A substation cabinet must be connected to the station earth at two places, front and rear. At each one, this part ties an M10 stud to the steel frame.

- Front place: it bridges the 163 mm between a door jamb, 5 mm thick, and a corner post, with its outer face flush with both.
- Rear place: one end meets a corner post, and the lower edge runs along the top of a base rail.
- Stud axis: 99 mm from the post's edge in both places; at the rear also 25 mm above the rail. The stud's head is inside the cabinet.
- A nut 16 mm across flats bears on the outer face, through a 24 mm hole in the wall sheet. This contact must stay good for decades outdoors.
- Current: 400 A for 10 s.
- 240 pieces a year, one design for both places.

The stud needs a flat, conducting seat that is part of the frame. A length of 50 x 5 mm mild steel flat bar gives this. It is sawn to 163 mm, so it fills the front gap exactly, and at 5 mm it is as thick as the jamb it joins.

The 50 mm height puts the stud on the middle line, 25 mm above the rail at the rear. There the lower edge is welded along the rail and one end to the post.

An 11 mm hole takes the M10 stud, 99 mm from the post end and 64 mm from the other. Turned about, the same piece serves front and rear.

Beside the hole, 39 x 5 = 195 mm² of steel remain, so 400 A means 2.1 A/mm², which hardly warms it in 10 s.

Hot-dip zinc keeps rust from the contact. The nut's seat has to be free of zinc runs, or the nut would touch only at a few points.

The part in FreeCAD (millimetres):

```python
"""Earth pad. Carries an earth stud; the seat of its nut is kept free of zinc runs.

z runs along the bar and counts from the cabinet's middle, so the post end is at z = 521.
x points up, y into the cabinet.
"""

import FreeCAD as App
import Part
from FreeCAD import Vector

FRAME_Y = 571
ANGLE = 50
ANGLE_T = 5
RAIL_HOLE = 11
EARTHING_Y = 422
OPENING_W = 616


def flat_bar(width, t, start, end):
    return Part.makeBox(width, t, end - start, Vector(-width / 2, -t / 2, start))


JAMB_Y = OPENING_W / 2 + ANGLE
EARTH_PAD_ENDS = (JAMB_Y, FRAME_Y - ANGLE)

pad = flat_bar(ANGLE, ANGLE_T, *EARTH_PAD_ENDS)
hole = Part.makeCylinder(
    RAIL_HOLE / 2, 2 * ANGLE_T, Vector(0, -ANGLE_T, EARTHING_Y), Vector(0, 1, 0)
)

result = pad.cut(hole)
Part.show(result)
```
